- What it does: a rest below a 38 mm cable sleeve, between two clamps on a robot's turntable. It catches the sleeve when it sags, and doesn't grip it.
- Where it is fixed: on a downward-looking cast pad with two M6 threads, 26 mm apart and 10 deep. Their midpoint is the datum.
- Where the sleeve is: it crosses about 94 mm outward of the datum, and its underside is about 4 mm above the pad's face.
- What it bears: 100 N downward under the sleeve.
- It works indoors in dust, and 200 are needed a year.

The rest's upper face can lie in the plane of the pad, which leaves the sleeve its 4 mm of free sag. So the piece stays flat: 4 mm S235, laser-cut and painted, with two 6.6 mm holes for M6 screws.

It is 52 mm wide at the screws and narrows to a 22 mm stem from 40 mm out. There the load bends it with 100 x (94 - 40) = 5,400 N mm, and 5,400 / (22 x 4² / 6) = 92 MPa is well below the yield of 235. The shoulders run into the stem in 20 mm radii, so there is no sharp corner at the narrowest section.

The stem ends 168 mm out, well past the sleeve's outer side at 113, so a sleeve that has swung outward still lands on it. Its end is forked by a slot 8 wide and 20 deep.

The part in CadQuery (millimetres):

```python
"""Rim fork."""

import cadquery as cq

TAB_SPOTS = [(-13, 0), (13, 0)]

OUTLINE = [(-26, -12), (26, -12), (26, 12), (11, 40), (11, 168), (4, 168),
           (4, 148), (-4, 148), (-4, 168), (-11, 168), (-11, 40), (-26, 12)]
thick = 4

result = (
    cq.Workplane("XY")
    .polyline(OUTLINE)
    .close()
    .extrude(thick)
    # tab corners
    .edges("|Z")
    .edges(cq.selectors.BoxSelector((-27, -13, -1), (27, 13, thick + 1)))
    .fillet(10)
    # where the tab runs into the fork
    .edges("|Z")
    .edges(cq.selectors.BoxSelector((-12, 39, -1), (12, 41, thick + 1)))
    .fillet(20)
    # bottom of the slot
    .edges("|Z")
    .edges(cq.selectors.BoxSelector((-5, 147, -1), (5, 149, thick + 1)))
    .fillet(3)
    # tips of the prongs
    .edges("|Z")
    .edges(cq.selectors.BoxSelector((-12, 167, -1), (12, 169, thick + 1)))
    .fillet(2)
    .faces(">Z")
    .workplane(origin=(0, 0, thick))
    .pushPoints(TAB_SPOTS)
    .hole(6.6)
)
```
